We need a cover for one window in the cast-iron base of a painting robot. It also carries a circuit board on its inner side. Datum: the middle of the machined face round the window, x across, y up.

- The window is 164 x 116 mm, centred at (0, -20).
- The flat face is 230 wide and 200 high, centred on the datum.
- M6 threads wait at x = ±99 with y = 0 and ±88, and at x = 0 with y = ±88.
- A nitrile gasket, 1.5 mm thick, has to be squeezed evenly to 1.2.
- The board stands on four spacers at (±70, 20) and (±70, -60), each with an M3 stud 6 mm long.

The room inside is held up to 0.044 bar above the booth, and must not leak. Outside there is solvent-paint mist. We build 150 a year.

Air pressure hardly matters here: 0.0044 N/mm² on 226 x 194 mm is 193 N over eight screws. The gasket decides the thickness. The screws stand up to 99 mm apart, and between them the plate must not bow away from a squeeze of only 0.3 mm. Stiffness grows with the cube of thickness, so I take 9.53 mm plate; half of that would bow eight times as far.

A flat piece of S235, laser-cut, drilled, tapped and painted, needs no tooling. The outline of 226 x 194 mm stays on the machined face and leaves at least 5.7 mm of metal outside the M6 holes, which are 6.6 mm. Corners have a radius of 6.

The board's four M3 threads go right through, which is easy to tap and gives the 6 mm studs their full length. They open a path to the booth, so the studs go in with liquid sealant.

The part in CadQuery (millimetres):

```python
"""Board cover."""

import cadquery as cq

THICK_PLATE = 9.53
CLEARANCE = {3: 3.4, 4: 4.5, 5: 5.5, 6: 6.6, 8: 9, 10: 11, 12: 13.5}
FOOT_HEIGHT = 24
WINDOW_TOP = 140
PLINTH_COVER, PLINTH_COVER_AT, PLINTH_COVER_SCREWS = (226, 194), 102, (198, 176)
BOARD_SCREWS = (140, 80)

BOARD_CENTRE = (0, (WINDOW_TOP + FOOT_HEIGHT) / 2 - PLINTH_COVER_AT)
PAD_SPOTS = [(i * PLINTH_COVER_SCREWS[0] / 2, j * PLINTH_COVER_SCREWS[1] / 2) for i in (-1, 0, 1) for j in (-1, 0, 1) if i or j]

result = (
    cq.Workplane("XY")
    .rect(*PLINTH_COVER)
    .extrude(THICK_PLATE)
    .edges("|Z")
    .fillet(6)
    .faces(">Z")
    .workplane(origin=(0, 0, THICK_PLATE))
    .pushPoints(PAD_SPOTS)
    .hole(CLEARANCE[6])
    .faces(">Z")
    .workplane(origin=(*BOARD_CENTRE, THICK_PLATE))
    .rarray(*BOARD_SCREWS, 2, 2)
    .hole(3)
)
```
